- Ribbed pulley that a tensioner presses on a car's accessory belt. It must guide the belt sideways.
- Datum: bearing axis and the belt's middle plane.
- Belt: six ribs, section PK to ISO 9982 (3.56 mm pitch, 40° grooves), 21.4 mm wide. Diameter over the pulley's rib tips: 76 mm.
- Bearing: 6203, outer ring 40 mm diameter and 12 wide, centred on the plane. The outer ring turns with the pulley.
- Standing neighbours: a 36 mm disc, 6.8 to 8 mm ahead of the plane; a 25 mm boss behind the bearing; the arm's deck, 18 mm behind the plane.
- 900 N radial at most, 10,000 rpm.
- -30 to 110 °C, grit and spray.
- Low cost matters, at 100,000 a year.

Moulding the pulley round its bearing saves a bored seat and a pressing step, so I use PA6-GF30 and put the bearing in the tool.

- The hub laps both faces of the outer ring, down to 18.9 mm radius, so the ring cannot walk out. That mouth also clears the 36 mm disc by 0.9 mm.
- Six grooves follow the standard. Four slides form them, because they are undercut along the axis. About 2.9 mm of rim is left under the outermost grooves, where it is thinnest.
- Flanges rise 3.5 mm above the rib tips and lean out by 15°. They stand 22 mm apart at the foot, for the 21.4 mm belt.
- A 2.6 mm web in the belt plane, with 12 drafted ribs on each side, carries the rim without thick sections.
- The pulley is 28 mm wide, which leaves 4 mm to the deck.
- Three gates, evenly spaced near the hub, fill it evenly.

The model, in FreeCAD:

```python
"""Grooved pulley."""

from math import atan2, degrees, radians, sin, tan

import FreeCAD as App
import Part
from FreeCAD import Vector

BEARING_D = 40
BEARING_W = 12
PULLEY_W, WEB_T, LIP_R = 28, 2.6, 18.9
FLANGE_R, GROOVED_RIM_R, GROOVED_HUB_R, GROOVED_HUB_W = 41.5, 32, 23.3, 16.4
GROOVED_RIBS, GROOVED_RIB = 12, (6.8, 11, 1.9)
GROOVES, GROOVE_PITCH, GROOVE_ANGLE, TIP_R, TIP_ROUND, ROOT_ROUND = 6, 3.56, 40, 38, 0.48, 0.42  # ISO 9982, section PK
EDGE_ROUND, MARK_D, MARK_H = 0.7, 4, 0.2
GATES, GATE_R, GATE_D = 3, 26, 3  # posts on the rear ribs, which the melt enters by

ORIGIN, AXIS = Vector(0, 0, 0), Vector(0, 0, 1)


def lean(height, angle):
    return height * tan(radians(angle))


def section(points, rounds=()):
    """A closed outline through the points; rounds pairs a radius with the numbers of its corners."""
    count = len(points)
    radii = {k % count: radius for radius, corners in rounds for k in corners}
    stops = []
    for k, corner in enumerate(points):
        if k not in radii:
            stops.append([corner])
            continue
        radius = radii[k]
        back = (points[k - 1] - corner).normalize()
        ahead = (points[(k + 1) % count] - corner).normalize()
        angle = back.getAngle(ahead) / 2
        reach = radius / tan(angle)
        middle = corner + (back + ahead).normalize() * (radius / sin(angle) - radius)
        stops.append([corner + back * reach, middle, corner + ahead * reach])
    edges = []
    for k, stop in enumerate(stops):
        edges.append(Part.LineSegment(stops[k - 1][-1], stop[0]).toShape())
        if len(stop) == 3:
            edges.append(Part.Arc(*stop).toShape())
    return Part.Wire(edges)


def pulley_hub(radius, width):
    """Section points from the web over the hub, whose lip laps the bearing's outer ring."""
    return [(radius + lean(width / 2, 1), WEB_T / 2), (radius, width / 2), (LIP_R, width / 2), (LIP_R - 0.1, BEARING_W / 2), (BEARING_D / 2, BEARING_W / 2)]


def pulley_section(side, rounds):
    """The same on both sides of the belt plane; the first point lies in it."""
    points = side + [(r, -z) for r, z in reversed(side[1:])]
    rounds = [(r, {*corners, *(-k for k in corners)}) for r, corners in rounds]
    return Part.Face(section([Vector(r, 0, z) for r, z in points], rounds))


def rib_plan(inner, outer, root, height):
    """The rib's outline at a height, drawn in by the draft."""
    inset = lean(height, 0.75)
    y, foot = root / 2 - inset, root / 2 + 1.2 - inset
    start, neck, end = inner - 1 + inset, outer - 0.2 + inset, outer + 0.8 - inset
    plan = [(start, -y), (neck, -y), (neck, -foot), (end, -foot),
            (end, foot), (neck, foot), (neck, y), (start, y)]
    return section([Vector(px, py, height) for px, py in plan], [(1 + inset, [1, 6]), (0.45 * root - inset, [0, 7])])


def rib(inner, outer, low, high, root):
    """A drafted rib on both sides of the web, blended into the rim."""
    above = Part.makeBox(40, 40, 20, Vector(inner - 20, -20, low)).rotated(
        Vector(inner, 0, low), Vector(0, 1, 0), -degrees(atan2(high - low, outer - inner))
    )
    plans = [rib_plan(inner, outer, root, height) for height in (0, high + 1)]
    front = Part.makeLoft(plans, True, True).cut(above)
    return front.fuse(front.mirror(ORIGIN, AXIS))


def gate_post():
    """Stands on a rear rib, near the hub."""
    return Part.makeCone(GATE_D / 2, GATE_D / 2 + lean(PULLEY_W / 2, 1), PULLEY_W / 2, Vector(GATE_R, 0, -PULLEY_W / 2))


half, edge, flank = PULLEY_W / 2, GROOVES * GROOVE_PITCH / 2, radians(GROOVE_ANGLE / 2)
crest = TIP_R + TIP_ROUND * (1 / sin(flank) - 1)
root = crest - GROOVE_PITCH / 2 / tan(flank)
side = [*((root if k % 2 else crest, k * GROOVE_PITCH / 2) for k in range(GROOVES)),
        (TIP_R, edge - (crest - TIP_R) * tan(flank)), (TIP_R, edge + 0.4), (FLANGE_R, edge + 0.4 + lean(FLANGE_R - TIP_R, 15)), (FLANGE_R, half),
        (GROOVED_RIM_R + 1.2, half - 0.3), (GROOVED_RIM_R, half - 0.8), (GROOVED_RIM_R - lean(half, 1), WEB_T / 2), *pulley_hub(GROOVED_HUB_R, GROOVED_HUB_W)]
spoke = rib(GROOVED_HUB_R, GROOVED_RIM_R, *GROOVED_RIB)
pulley = pulley_section(
    side, [(TIP_ROUND, [0, 2, 4]), (ROOT_ROUND, [1, 3, 5]), (0.3, [6]), (0.5, [8, 11]), (1.2, [9]), (EDGE_ROUND, [12, 13, 14])]
).revolve(ORIGIN, AXIS, 360)
spokes = [spoke.rotated(ORIGIN, AXIS, k * 360 / GROOVED_RIBS) for k in range(GROOVED_RIBS)]
post = gate_post()
posts = [post.rotated(ORIGIN, AXIS, k * 360 / GATES) for k in range(GATES)]
# Round marks of the ejector pins on the front of the web
mark = Part.makeCylinder(MARK_D / 2, MARK_H, Vector((GROOVED_HUB_R + GROOVED_RIM_R) / 2, 0, WEB_T / 2))
marks = [mark.rotated(ORIGIN, AXIS, (k + 0.5) * 360 / GROOVED_RIBS) for k in range(GROOVED_RIBS)]

result = pulley.multiFuse(spokes + posts + marks).removeSplitter()
Part.show(result)
```
